- One of two cross pieces that carry the pivot of a mobile robot's rocking rear axle, with a battery shelf on top.
- Datum: top of the floor sheet (z 0), middle of the robot (x 0).
- Pivot: 12 mm steel pin at x 0, z 42. Its flange takes two M4 screws on a 22 mm circle, level with the pin.
- Floor sheet below: M4 screws at x ±20.
- Side frames: inner faces at x ±161, M4 screws at z 28 and 72.
- Shelf: underside at z 82, M3 screws at x ±100.
- Battery lug against one face: M5 screws at x ±60, z 75.
- Load: 400 N upward at the pivot, bumps included.
- Dry, indoors. 80 a year.

This is a short beam, 322 mm between the frames and 82 high, loaded in its middle. A flat plate does it: 8 mm 6061, cut by laser, then drilled and tapped in a jig. At 8 mm an M4 thread in the edge keeps 2 mm of metal on each side.

Two windows of 114 × 58 mm take out what isn't needed. The middle post stays 54 wide, because it holds the pin and its two screws. It also takes the floor screws, whose holes run about 13 mm deep and would break through the 10 mm lower rail. The end posts are 20 wide for side holes 15 deep. The upper rail is 14 high, so the battery's M5 threads sit at its mid-height.

If the upper rail took one side's whole 200 N, it would see 200 × 57 / 261 = 44 MPa. The pin bears on 12 × 8 mm, about 4 MPa.

The part in OpenSCAD (millimetres):

```openscad
// Rocker hanger. Two span the frames, with the rocker between them and the battery's shelf on top.
//
// Here z 0 is the ground: the top of the floor sheet, the brief's datum, lies at z 34.

$fn = 96;

WHEEL_D = 152;
AXLE_Z = WHEEL_D / 2;
FLOOR_Z = [32, 34];
FRAME_X = [161, 169];
PLATE = 8;
PIVOT_D = 12;
PIVOT_PCD = 22;
SHELF_Z = 116;
TRAY_SHEET = 2;
SIDES = [1, -1];

PITCH = [[3, 0.5], [4, 0.7]];
DRILL_POINT = 0.3;
eps = 0.01;

function size(span) = span[1] - span[0];

// A rounded opening between two spans.
module window(u, v, r) {
    translate([u[0], v[0]])
        offset(r) offset(delta = -r) square([size(u), size(v)]);
}

// A blind tapped hole, down from z 0; grip: from the head's seat to the thread.
module tapped_hole(d, length, grip) {
    pitch = lookup(d, PITCH);
    core = round((d - pitch) * 10) / 10;
    tapped = length - grip + 1.5 * pitch;
    drilled = length - grip + 3.2 * pitch;
    rotate_extrude()
        polygon([
            [0, eps], [d / 2, eps], [d / 2, -tapped],
            [core / 2, -tapped], [core / 2, -drilled],
            [0, -drilled - DRILL_POINT * core]
        ]);
}

// The plate seen from the front, with x to the right and z up.
module profile() {
    difference() {
        translate([-FRAME_X[0], FLOOR_Z[1]])
            square([2 * FRAME_X[0], SHELF_Z - FLOOR_Z[1]]);
        for (s = SIDES) {
            window([s * 84 - 57, s * 84 + 57], [FLOOR_Z[1] + 10, SHELF_Z - 14], 10);
            // pivot screws
            translate([s * PIVOT_PCD / 2, AXLE_Z]) circle(d = 4);
            // battery screws
            translate([s * 60, SHELF_Z - 7]) circle(d = 5);
        }
        translate([0, AXLE_Z]) circle(d = PIVOT_D);
    }
}

module hanger() {
    difference() {
        rotate([90, 0, 0])
            linear_extrude(PLATE, center = true) profile();
        for (s = SIDES) {
            // floor screws
            translate([s * 20, 0, FLOOR_Z[1]])
                rotate([180, 0, 0]) tapped_hole(4, 12, size(FLOOR_Z));
            // hanger screws
            for (z = [62, SHELF_Z - 10])
                translate([s * FRAME_X[0], 0, z])
                    rotate([0, s * 90, 0]) tapped_hole(4, 20, PLATE);
            // shelf screws
            translate([s * 100, 0, SHELF_Z])
                tapped_hole(3, 8, TRAY_SHEET);
        }
    }
}

hanger();
```
